The two front legs of a drone's landing gear splay outward and need a tie between them. The same part carries an obstacle radar. Take the middle of the part as datum, with y to the right.

- Legs: 25 mm tubes, whose axes cross the part's axis at y = ±203 mm, at 77° to it.
- Each leg has a clamp with an 18 mm round seat that reaches 42 mm inward from the leg's axis. An M4 bolt crosses the seat 30 mm from that axis; its line rises 26° from level toward the front.
- Radar bracket: rests on top, with two upright M4 bolts at y = 55 and 95 mm. With the radar it weighs about 0.2 kg.
- Tie load in a 2 g landing: about 100 N.
- Spray mist and daily hosing.
- 500 a year.

Everything that this part meets wants a straight round bar of 18 mm, so it is drawn 6061-T6 tube, sawn, drilled in a jig and anodised against the mist.

The length is 375 mm. Each end stops 16 mm short of the leg's axis, which leaves about 1 mm to the slanting leg and 26 mm inside the clamp.

The wall is 1.5 mm. Strength doesn't settle it: across a bolt hole some 64 mm² remain, so 100 N gives under 2 MPa.

Four 4.5 mm holes pass right through. The two at y = ±173 mm follow the clamps' tilted bolts, and the two for the radar are upright. The jig must hold that angle, because it sets how level the radar sits.

The model, in build123d:

```python
"""Front crossbar."""

from collections import namedtuple
from build123d import *

Y = Vector(0, 1, 0)
Z = Vector(0, 0, 1)
BOTH = (-1, 1)
ON_FLOOR = (Align.CENTER, Align.CENTER, Align.MIN)
CLEAR = {3: 3.4, 4: 4.5, 5: 5.5, 6: 6.6}
SHEET = 2
Drilled = namedtuple("Drilled", "at along d depth tap thread pitch reamed", defaults=(0, 0, 0, False))
ARM_Z = 472
ARMS = [(-1, -1), (-1, 1), (1, -1), (1, 1)]
FRONT, REAR = -1, 1
FRAME_H = 40
FRAME_LOW = ARM_Z - FRAME_H / 2
UNDER_DECK = FRAME_LOW - SHEET
SKID_X = 44
FOOT_Y = 250
SKID_WALL = 1.5
LEG_TOP_X = 171
LEG_TOP_Y = 141
LEG_CORNER_X = 385
SLEEVE_FOOT_D = 36
BAR_D, BAR_Z, BAR_SHORT = 18, {FRONT: 203, REAR: 322}, 16
TEE_BOLT = 30
RADAR_Y = {FRONT: 75, REAR: 0}
RADAR_BOLT_Y = 20


def rod(at, along, d, length, mode=Mode.ADD):
    with Locations(Plane(Vector(at), z_dir=Vector(along))):
        Cylinder(d / 2, length, align=ON_FLOOR, mode=mode)


def drill(holes):
    for hole in holes:
        start = Vector(hole.at) - Vector(hole.along) * 0.001
        rod(start, hole.along, hole.d, hole.depth, Mode.SUBTRACT)
        if hole.tap:
            rod(start, hole.along, hole.tap, hole.thread, Mode.SUBTRACT)


def facing(at, way, across=None):
    """A place whose z axis points that way."""
    return Location(Plane(Vector(at), z_dir=Vector(way)) if across is None else Plane(Vector(at), x_dir=Vector(across), z_dir=Vector(way)))


def spot(place, x=0, y=0, z=0):
    return (place * Pos(x, y, z)).position


def way(place, direction):
    return spot(place, *direction) - place.position


LEG_TOPS = [Vector(SKID_X + end * LEG_TOP_X, side * LEG_TOP_Y, UNDER_DECK) for end, side in ARMS]
LEG_UPS = [(top - Vector(SKID_X + end * LEG_CORNER_X, side * FOOT_Y, SLEEVE_FOOT_D / 2)).normalized() for top, (end, side) in zip(LEG_TOPS, ARMS)]


def on_leg(k, z):
    return LEG_TOPS[k] + LEG_UPS[k] * ((z - UNDER_DECK) / LEG_UPS[k].Z)


TEES = [facing(on_leg(k, BAR_Z[end]), LEG_UPS[k].cross(Y * -side), LEG_UPS[k]) for k, (end, side) in enumerate(ARMS)]
BARS = {end: Vector(on_leg(k, BAR_Z[end]).X, 0, BAR_Z[end]) for k, end in ((0, FRONT), (2, REAR))}
RADARS = [Location(BARS[FRONT] + Y * RADAR_Y[FRONT]), Location(BARS[REAR] + Y * RADAR_Y[REAR], (0, -90, 0))]


def bar_half(end):
    return abs(TEES[0 if end == FRONT else 2].position.Y) - BAR_SHORT


def bar_holes(end):
    k, bracket = (0, RADARS[0]) if end == FRONT else (2, RADARS[1])
    across = [(side * (bar_half(end) + BAR_SHORT - TEE_BOLT), way(TEES[k], Z)) for side in BOTH] + [(RADAR_Y[end] + side * RADAR_BOLT_Y, way(bracket, Z)) for side in BOTH]
    return [Drilled(Y * y + along * (BAR_D / 2), -along, CLEAR[4], BAR_D + 1) for y, along in across]


end = FRONT

with BuildPart() as part:
    with BuildSketch(Plane.XZ):
        Circle(BAR_D / 2)
        Circle(BAR_D / 2 - SKID_WALL, mode=Mode.SUBTRACT)
    extrude(amount=bar_half(end), both=True)
    drill(bar_holes(end))

result = part.part
```
